- Air cylinder that lifts the poppet of a vacuum valve against a spring; 200 a year.
- Datum: its underside, on a bonnet 50 square, and the upright axis.
- Piston: for a 40 mm bore, 14 thick, with an O-ring 35.5 x 2.5 and a guide ring. Its underside travels from 17 to 27 above the datum; air acts below it.
- Stem: 10 across, passes down through the bonnet. An O-ring 10 x 2 seals it here.
- Four M4 cap screws on a 40 mm square, heads 7 across and bearing at 14, clamp it and the bonnet down.
- Cap: M42 x 1, 9 of thread, shoulder at height 56. 
- Air fitting: M5, reaching 4 in, on the right side 25 from the axis, 12 forward, 7 up.
- Clean dry air, 0.4 to 0.6 MPa. At most 0.6 x 0.785 x (40² - 10²) = 707 N pulls on the cap.

Strength is easily met: at 0.6 MPa the 4 mm barrel sees 0.6 x 20/4 = 3 MPa.  It is turned from 6061-T6 bar, with bore, cap thread and stem gland cut in one chucking so that they run true.

The foot is 50 square and 14 thick. It holds the stem's O-ring groove, 13.5 across and 2.6 wide, and the air port at mid-height. Above it the barrel is round, 48 across. The screw heads come within 24.8 of the axis, so they just clear it by 0.8.

Air enters by a cross drilling 18 deep. A 4 mm riser then opens it through the floor, where 3 mm stay free under the resting piston.

The 40 mm bore ends at height 43, above the lifted piston's top at 41. From there a cone widens to 41 mm. It gathers in the piston's O-ring, about 40.5 across, which a sharp step would cut.

The model, in OpenSCAD:

```openscad
// Valve cylinder. M42 x 1 for the cap; under the thread a cone leads the piston's seal in.

$fn = 96;
eps = 0.01;

VALVE_SIZE = 50;
VALVE_BORE = 40;
VALVE_BOLTS = 40;
STEM_HOLE = 10.2;
CYLINDER_D = 48;
CYLINDER_H = 56;
CYLINDER_FLOOR = 14;
AIR_PORT = [-12, 7];        // y, z
STEM_GLAND = [13.5, 2.6];   // diameter, height
AIR_WAY = [4.2, 18];        // diameter, depth
AIR_RISER_D = 4;
AIR_RISER_X = 9;
FITTING_REACH = 4;
CAP_THREAD = 42;
CAP_THREAD_L = 9;
PITCH_M5 = 0.8;
CLEAR_M4 = 4.5;

ROD_SEAL_Z = CYLINDER_FLOOR / 2;

port_y = AIR_PORT[0];
port_z = AIR_PORT[1];
r = VALVE_BORE / 2;
relief = CYLINDER_H - CAP_THREAD_L - 2;

// Depth of thread for a screw that reaches so far in: the thread runs on past the tip.
function thread_depth(pitch, reach) = round(10 * (reach + 1.7 * pitch)) / 10;

// Flat-bottomed hole, down from the origin.
module bore(d, depth) {
    translate([0, 0, -depth])
        cylinder(d = d, h = depth + eps);
}

// Blind hole that ends in the drill's point, down from the origin.
module drill(d, depth) {
    rotate_extrude()
        polygon([[0, eps], [d / 2, eps], [d / 2, -depth], [0, -depth - d / 2 * tan(20)]]);
}

difference() {
    union() {
        translate([-VALVE_SIZE / 2, -VALVE_SIZE / 2, 0])
            cube([VALVE_SIZE, VALVE_SIZE, CYLINDER_FLOOR]);
        cylinder(d = CYLINDER_D, h = CYLINDER_H);
    }

    // Piston bore, lead-in cone and cap thread
    rotate_extrude()
        polygon([
            [0, CYLINDER_FLOOR], [r, CYLINDER_FLOOR], [r, relief - 2], [r + 0.5, relief],
            [CAP_THREAD / 2, relief], [CAP_THREAD / 2, CYLINDER_H + eps], [0, CYLINDER_H + eps]
        ]);

    // Stem hole and the gland for its seal
    translate([0, 0, -eps])
        cylinder(d = STEM_HOLE, h = CYLINDER_FLOOR + 2 * eps);
    translate([0, 0, ROD_SEAL_Z - STEM_GLAND[1] / 2])
        cylinder(d = STEM_GLAND[0], h = STEM_GLAND[1]);

    // Valve screws
    for (x = [-1, 1], y = [-1, 1])
        translate([x * VALVE_BOLTS / 2, y * VALVE_BOLTS / 2, -eps])
            cylinder(d = CLEAR_M4, h = CYLINDER_FLOOR + 2 * eps);

    // Air port, M5, and the way in from it
    translate([VALVE_SIZE / 2, port_y, port_z])
        rotate([0, 90, 0]) {
            bore(5, thread_depth(PITCH_M5, FITTING_REACH));
            drill(AIR_WAY[0], AIR_WAY[1]);
        }
    translate([AIR_RISER_X, port_y, CYLINDER_FLOOR])
        bore(AIR_RISER_D, CYLINDER_FLOOR - port_z);
}
```
